Two 6008 ball bearings carry the turning head of a solar tracker on a fixed vertical pin. Between their inner rings we need a spacer that sets their distance and passes on the clamping force of the locknut above.

The gap between the rings is 20 mm. The pin is 40 mm thick at both bearings and slightly thinner between them. The inner rings are about 49 mm across at their faces; beyond that come the seals, which turn with the head. Two circlips with a 58.8 mm bore also turn round the spacer.

The upper bearing's outer ring should float 0.2 mm above its circlip, so the spacer alone decides its height.

Allow 10 kN of clamping force. The spacer itself stands still, behind a shaft seal. 2,000 a year.

Length is what matters here: 20 mm, with both ends faced parallel. If the spacer were more than 0.2 mm short, the upper outer ring would land on its circlip and the two bearings would be clamped against each other.

It is turned from S235 tube, which leaves little to cut, and zinc plated. The load asks for nothing stronger: the ring's area is 466 mm², so 10 kN gives 21 MPa.

The 40.2 mm bore slides over the 40 mm bearing seats and is still guided by them. The outside is 47 mm. That covers most of the inner rings' faces but stays 1 mm a side inside their edge, away from the turning seals. The circlips clear it by 5.9 mm all round.

CAD program (build123d, mm):

```python
"""Bearing spacer."""

from build123d import *

YAW_BEARING = (40, 68, 15)  # 6008
YAW_BEARINGS_Z = (-5, 30)
SPACER_D, SPACER_BORE, SPACER_LENGTH = 47, YAW_BEARING[0] + 0.2, YAW_BEARINGS_Z[1] - YAW_BEARINGS_Z[0] - YAW_BEARING[2]
CUT = Mode.SUBTRACT
CENTRE = [(0, 0)]


def discs(d, at=CENTRE):
    with BuildSketch() as s:
        with Locations(*at):
            Circle(d / 2)
    return s.sketch


def combined(*sketches, less=()):
    with BuildSketch() as s:
        for one in sketches:
            add(one)
        for one in less:
            add(one, mode=CUT)
    return s.sketch


def pull(sketch, start, end, taper=0, mode=Mode.ADD, on=Plane.XY, nose=0):
    """Extrudes a sketch from start to end along the plane's normal; the taper is its draft toward the end, the nose a radius round that end."""
    solids = []
    for face in sketch.faces():
        with BuildPart() as feature:
            extrude(face, end - start, dir=(0, 0, 1))
            if taper:
                draft([wall for wall in feature.faces() if abs(wall.normal_at().Z) < 0.5], Plane.XY, taper if end > start else -taper)
            if nose:
                fillet(feature.faces().sort_by(Axis.Z)[-1 if end > start else 0].edges(), nose)
        solids.append(on.offset(start).location * feature.part)
    add(solids, mode=mode)


with BuildPart() as p:
    pull(combined(discs(SPACER_D), less=[discs(SPACER_BORE)]), 0, SPACER_LENGTH)

result = p.part
```
